An eye shield on a grinder has to tip down over the work and also turn about its own stalk. Please design the joint piece between the guard and the shield.

Datum is the tipping axis, where it meets the guard's flat face. The tipping bolt is an M8 x 35; it also passes 8 mm of guard, 2.3 of washers and a 9.2 locknut. The turning bolt is an M5 x 35, at right angles to it. Its axis is 6 from the guard's face and 12 behind the tipping axis. It also takes the shield's 3 mm foot, 1.7 of washers and a 6.2 locknut. The foot sits 14 above the tipping axis. Spring washers hold both joints by friction, under a light hand and constant vibration. 300 a year.

Two crossed holes in a block are all this needs. I saw it from bright S235 bar and drill it in a jig, which keeps the holes square to each other; then it is painted.

The block is 12 thick along the M8 bolt, and the turning axis runs up its middle. The M8 bolt could take 15.5, so its nut is fully engaged. The height is 22: the M5 bolt leaves 35 - 3 - 1.7 - 6.2 = 24.1. With the top at 14, the underside lies 8 below the tipping axis.

The holes are 8.2 and 5.2, close on their bolts so that the shield doesn't rattle. They pass each other with 5.3 mm of steel between them. The thinnest wall is 3.4, beside the M5 hole. Flat faces all round give washer, foot and nut an even seat.

The model, in CadQuery:

```python
"""Shield knuckle."""

import cadquery as cq

KNUCKLE = ((-12, 0), (-8, 19), (-8, 14))
KNUCKLE_H = KNUCKLE[2][1] - KNUCKLE[2][0]
STALK_Y = 12

STALK = (KNUCKLE[0][0] / 2, STALK_Y, KNUCKLE[2][1])  # in the knuckle; half a turn brings the pane over the wheel


def block(x, y, z):
    return (
        cq.Workplane("XY", origin=(min(x), min(y), min(z)))
        .box(abs(x[1] - x[0]), abs(y[1] - y[0]), abs(z[1] - z[0]), centered=False)
    )


knuckle = (
    block(*KNUCKLE)
    .faces(">X").workplane(origin=(0, 0, 0)).hole(8.2, -KNUCKLE[0][0])
    .faces(">Z").workplane(origin=STALK).hole(5.2, KNUCKLE_H)
)

result = knuckle
```
